We need the first gear on the motor of a small sweeping brush. The shaft is 2 mm across, 1.6 over its flat. Measured from the motor's face, the flat starts at 5.0 and the shaft ends at 8.4; a post ahead of the shaft leaves room up to 8.9, and the motor's mounting plate ends at 2.

It drives a 39-tooth spur gear of module 0.5, 20° pressure angle and profile shift −0.3, whose face lies from 5.0 to 8.0. The centres are 12.75 apart. Speed is about 5,150 rpm. A jammed brush takes 2.9 mN m here, for two seconds at most. The gearbox is greased and closed but not sealed against fine dust. Each cleaner has two: 120,000 a year.

Centre distance and module leave 12 teeth: 2 × 12.75/0.5 − 39. That few teeth would be undercut at standard proportions, since 20° teeth need a shift of (17 − 12)/17 = 0.29. A shift of +0.3 cures it and matches the wheel's −0.3.

Tooth load is only 2.9/3 = 1 N, so moulded acetal serves. It runs quietly with little grease, and at 120,000 a year needs no cutting.

The gear is 3.6 long and covers the wheel's whole 3 mm face with some to spare at each end. Its D-shaped bore is 0.02 under the shaft's size for a light press. The flat carries the torque, and 1.5 mm of plastic remains between shaft and tooth root. The lead-in at the bore's mouth is 0.3 deep; its foot stops on the end of the shaft's flat, which sets the height without a gauge.

The part in build123d (millimetres):

```python
"""Brush pinion. z = 0 is its end toward the motor, 4.7 from the motor's face; z runs away from the motor."""

import math
from functools import cache
from build123d import *

def sin(angle):
    return math.sin(math.radians(angle))


def cos(angle):
    return math.cos(math.radians(angle))


def tan(angle):
    return math.tan(math.radians(angle))


def polar(radius, angle, centre=(0, 0)):
    return centre[0] + radius * cos(angle), centre[1] + radius * sin(angle)


ORIGIN = (0, 0)
DRAFT = 1
LIGHT_PRESS = 0.02
LEAD_IN = 0.3  # chamfer at the mouth of a fit
MODULE, PRESSURE_ANGLE, SHIFT, BACKLASH = 0.5, 20, 0.3, 0.1
PINION_TEETH = 12
FACE = 3
SHAFT_D = 2
SHAFT_FLAT = 1.6


def outline(points, radius=0):
    """A polygon; a third number in a point, or else radius, rounds that corner."""
    with BuildSketch() as sketch:
        with BuildLine():
            Polyline(*[p[:2] for p in points], close=True)
        make_face()
        for p in points:
            if r := p[2] if len(p) > 2 else radius:
                fillet(sketch.vertices().sort_by_distance((p[0], p[1], 0))[0], r)
    return sketch.sketch


def rect(x0, x1, y0, y1, radius=0):
    return outline([(x0, y0), (x1, y0), (x1, y1), (x0, y1)], radius)


def disc(centre, d):
    with BuildSketch() as sketch:
        with Locations(centre):
            Circle(d / 2)
    return sketch.sketch


def prism(sketch, z0, z1, angle=DRAFT, on=Plane.XY):
    """The sketch set at z0 and drawn to z1. It narrows by the draft angle on the way; a negative angle widens it."""
    with BuildPart() as body:
        extrude(Pos(0, 0, z0) * sketch, z1 - z0, dir=(0, 0, 1))
        if angle:
            draft(body.faces().filter_by(lambda f: abs(f.normal_at().Z) < 0.001), Plane((0, 0, z0), z_dir=(0, 0, z1 - z0)), angle)
    return on.location * body.part


def turned(points, at=ORIGIN):
    """A half section (radius, z) revolved about an upright axis."""
    with BuildPart() as body:
        revolve(Plane.XZ * outline(points), Axis.Z)
    return Pos(*at) * body.part


def lead_in(at, d, mouth, way):
    """The chamfer at the mouth of a hole that runs up (1) or down (-1) from there."""
    return turned([(0, mouth), (d / 2 + LEAD_IN, mouth), (d / 2, mouth + way * LEAD_IN), (0, mouth + way * LEAD_IN)], at)


def join(*solids):
    add(list(solids))


def cut(*solids):
    add(list(solids), mode=Mode.SUBTRACT)


@cache
def toothed(teeth, shift):
    """Involute spur gear with its first tooth on +x."""
    pitch = MODULE * teeth / 2
    base, root, tip = pitch * cos(PRESSURE_ANGLE), pitch - MODULE * (1.25 - shift), pitch + MODULE * (0.92 + shift)
    foot = max(base, root)

    def half_tooth(r):
        roll = math.acos(base / r)
        at_pitch = (math.pi / 2 + 2 * shift * tan(PRESSURE_ANGLE)) / teeth - BACKLASH / (4 * pitch)
        return math.degrees(at_pitch + tan(PRESSURE_ANGLE) - math.radians(PRESSURE_ANGLE) - math.tan(roll) + roll)

    edges = []
    for k in range(teeth):
        angle = 360 * k / teeth
        up, down = [[polar(r, angle + way * half_tooth(r)) for r in (foot, 0.6 * foot + 0.4 * tip, tip)] for way in (-1, 1)]
        gap = [down[0], polar(root, angle + half_tooth(foot)), polar(root, angle + 360 / teeth - half_tooth(foot)), polar(foot, angle + 360 / teeth - half_tooth(foot))]
        edges += [Edge.make_three_point_arc(*up), Edge.make_line(up[2], down[2]), Edge.make_three_point_arc(*down[::-1])]
        edges += [Edge.make_line(a, b) for a, b in zip(gap, gap[1:]) if math.dist(a, b) > 0.001]
    return Face(Wire(edges))


def flatted(d, flat):
    return disc(ORIGIN, d) & rect(-d, flat - d / 2, -d, d)


def shaft_seat(d, flat, mouth):
    """A D-shaped press fit. The foot of its lead-in stops on the end of the shaft's flat."""
    return prism(flatted(d - LIGHT_PRESS, flat - LIGHT_PRESS), mouth + LEAD_IN, 20, 0), lead_in(ORIGIN, d - LIGHT_PRESS, mouth, 1)


def pinion(teeth):
    with BuildPart() as gear:
        join(prism(toothed(teeth, SHIFT), 0, FACE + 0.6, 0))
        cut(*shaft_seat(SHAFT_D, SHAFT_FLAT, 0))
    return gear.part


@cache
def make_brush_pinion():
    return pinion(PINION_TEETH)


result = make_brush_pinion()
```
